A clear cover tops a toy robot and shows the flashing lights beneath it. Children will lift the robot by it. Heights are from the seat of the ring that it is welded to.

- The ring's top is at 1.3, its outer radius 31.8, its bore radius 28.1. A welding ridge runs round it at radius 31, 0.7 wide and 0.5 high as it lies after welding.
- Three magnets, 2.6 across, stand in the ring at radius 29.1, at 0, 120 and 240°. They end at 3.0 and must be shut in for good.
- Inside, a spigot of radius 27.9 rises to 3.0 and soft spikes on radius 24 rise to 11.5. The spigot stands back to radius 27.4 where the magnets stand, and where they pass as the cover is turned 13° to unlock it.
- An antenna is pushed into the top. Its neck is 4.4 across and 1.5 long, with a soft barb 5.4 across below it.
- The cover's top may be 65 high.
- It takes a 20 N lift, and falls from a table. 20,000 a year.

Clear and able to survive falls means polycarbonate. The cover is injection moulded on a polished core, because any mark on the inside would show against the lights.

Its shape is half of a tall ellipse, 60 mm across and 60.4 mm high at the top. The sides lean inward all the way up, so the core and the cavity both let go without added draft. The wall is 1.7 mm round the hole, which stretches the antenna's neck slightly, and 1.9 mm at the foot.

A flange of radius 31.8 matches the ring. Its groove, 0.5 mm deep, has the shape of the welding ridge after the weld. The ring's ridge must be moulded 0.8 mm high: its tip then centres the dome in the groove, and the extra 0.3 mm melts. Moulded at 0.5 mm it would only nest in the groove with nothing to melt, and neither the lift nor the magnets would be safe. The weld is about 2π × 31 × 0.7 = 136 mm², so 20 N gives only 0.15 MPa.

Three pockets in the flange take the magnets' upper ends. They break into the bore, but by less than a magnet's width. Once welded, no magnet can come out. The 4.5 mm hole at the apex is chamfered outside, where the barb is squeezed in.

The model, in OpenSCAD:

```openscad
/* Dome. */

$fn = 192;
eps = 0.01;

MAGNET_L = 3;
MAGNET_R = 29.1;
MAGNET_BODY_D = 2.6;
MAGNET_PLAY = 0.1;
DOME_R = 30;
DOME_H = 58.2;
DOME_WALL = 1.5;
DOME_FLANGE_R = 31.8;
DOME_FLANGE_H = 3.5;
DOME_CENTRE = 2.5;
DOME_BORE_R = 28.1;
DOME_TOP = 60.4;
APEX_HOLE = 4.5;
// a ridge on the ring centres the dome and takes the weld
DOME_RING_T = 1.3;
WELD_R = 31;
WELD_W = 0.7;
WELD_H = 0.5;

MAGNET_ANGLES = [0, 120, 240];


module ellipse(rx, ry) {
    scale([rx, ry]) circle(1);
}

// A short straight hole.
module hole(d, z0, z1) {
    translate([0, 0, z0]) cylinder(d = d, h = z1 - z0);
}

// A chamfer at the mouth of a hole that opens up at z.
module lead_in(d, z, size = 0.3) {
    translate([0, 0, z - 2 * size])
        cylinder(r1 = d / 2 - size, r2 = d / 2 + size + eps, h = 2 * size + eps);
}

module weld_ridge() {
    rotate_extrude()
        polygon([
            [WELD_R - WELD_W / 2, DOME_RING_T - eps],
            [WELD_R + WELD_W / 2, DOME_RING_T - eps],
            [WELD_R + WELD_W / 2, DOME_RING_T],
            [WELD_R, DOME_RING_T + WELD_H],
            [WELD_R - WELD_W / 2, DOME_RING_T]
        ]);
}

// The flange, rounded at its upper outer corner only.
module flange_profile(radius = 1) {
    hull() {
        offset(r = radius) offset(delta = -radius)
            polygon([
                [0, DOME_RING_T],
                [DOME_FLANGE_R, DOME_RING_T],
                [DOME_FLANGE_R - 0.04, DOME_FLANGE_H],
                [0, DOME_FLANGE_H]
            ]);
        polygon([[0, DOME_RING_T], [DOME_FLANGE_R, DOME_RING_T], [0, DOME_FLANGE_H]]);
    }
}

module dome_profile() {
    difference() {
        union() {
            intersection() {
                translate([0, DOME_CENTRE]) ellipse(DOME_R, DOME_H);
                translate([0, DOME_FLANGE_H]) square([DOME_R, DOME_TOP - DOME_FLANGE_H]);
            }
            flange_profile();
        }
        translate([0, 1]) ellipse(DOME_BORE_R, DOME_TOP - 1 - DOME_WALL);
    }
}

module dome() {
    difference() {
        rotate_extrude() dome_profile();
        hole(APEX_HOLE, DOME_TOP - 3, DOME_TOP + eps);
        lead_in(APEX_HOLE, DOME_TOP);
        weld_ridge();
        for (angle = MAGNET_ANGLES)
            rotate([0, 0, angle]) translate([MAGNET_R, 0, 0])
                hole(MAGNET_BODY_D + MAGNET_PLAY, DOME_RING_T - eps, MAGNET_L);
    }
}

dome();
```
